A 12.7 mm lens sits in the bottom of a tubular carrier and needs something to keep it on its seat. All distances are forward from the lens's flat front face, which has a 0.15 mm edge bevel.

The carrier offers a female M14 × 0.5 thread between 5.5 and 2.3 mm, then a relief. From 1 mm down to the lens, the bore narrows from 13.5 to 12.78 mm. Access is only from the front, down a 17.5 mm bore about 17 mm deep, so it must be tightened with a tool from there. Gas pressure may push the lens forward with about 2 N. Keep 10 mm clear for light and avoid bright surfaces. It must come out again for service. The space is dry; 500 are needed each year.

The thread stops 2.3 mm short of the lens and the bore then narrows below 14 mm, so a plain threaded ring cannot reach the glass. I give the ring a nose, 12.6 mm in diameter and 2 mm long, that passes the narrow part. Total length is 5.5 mm, which brings the front face level with the start of the thread.

The nose presses on the flat of the lens between the 11 mm bore and the edge bevel at 12.4 mm. About 2.6 mm of full thread is engaged, ample for 2 N.

One cut across the front face, 1.5 mm wide and 0.8 mm deep, makes two slots for a long spanner. The ring is turned from 6061-T6 bar, slotted, tumbled and anodised black.

The part in FreeCAD (millimetres):

```python
"""Eye lens retainer. Its front face is at z = 0; z rises toward the lens, which the nose meets at z = 5.5."""

import FreeCAD as App
import Part
from FreeCAD import Vector

EDGE = 0.3
SPANNER_W, SPANNER_DEPTH = 1.5, 0.8  # spanner slots in the front face
EYE_LENS_D = 12.7
EYE_RETAINER_D, EYE_RETAINER_L, NOSE_L = 14, 5.5, 2
NOSE_D, NOSE_Z, EYE_RETAINER_BORE = EYE_LENS_D - 0.1, EYE_RETAINER_L - NOSE_L, 11
EYE_RETAINER_OUT = [(EYE_RETAINER_D - 2 * EDGE, 0), (EYE_RETAINER_D, EDGE), (EYE_RETAINER_D, NOSE_Z - 0.6),
                    (NOSE_D, NOSE_Z), (NOSE_D, EYE_RETAINER_L)]
EYE_RETAINER_IN = [(EYE_RETAINER_BORE, 0), (EYE_RETAINER_BORE, EYE_RETAINER_L)]

points = [Vector(d / 2, 0, z) for d, z in EYE_RETAINER_OUT + EYE_RETAINER_IN[::-1]]
profile = Part.Face(Part.makePolygon(points + points[:1]))
ring = profile.revolve(Vector(0, 0, 0), Vector(0, 0, 1), 360)

slots_l = EYE_RETAINER_D + 1
slots = Part.makeBox(slots_l, SPANNER_W, SPANNER_DEPTH, Vector(-slots_l / 2, -SPANNER_W / 2, 0))

result = ring.cut(slots)
Part.show(result)
```
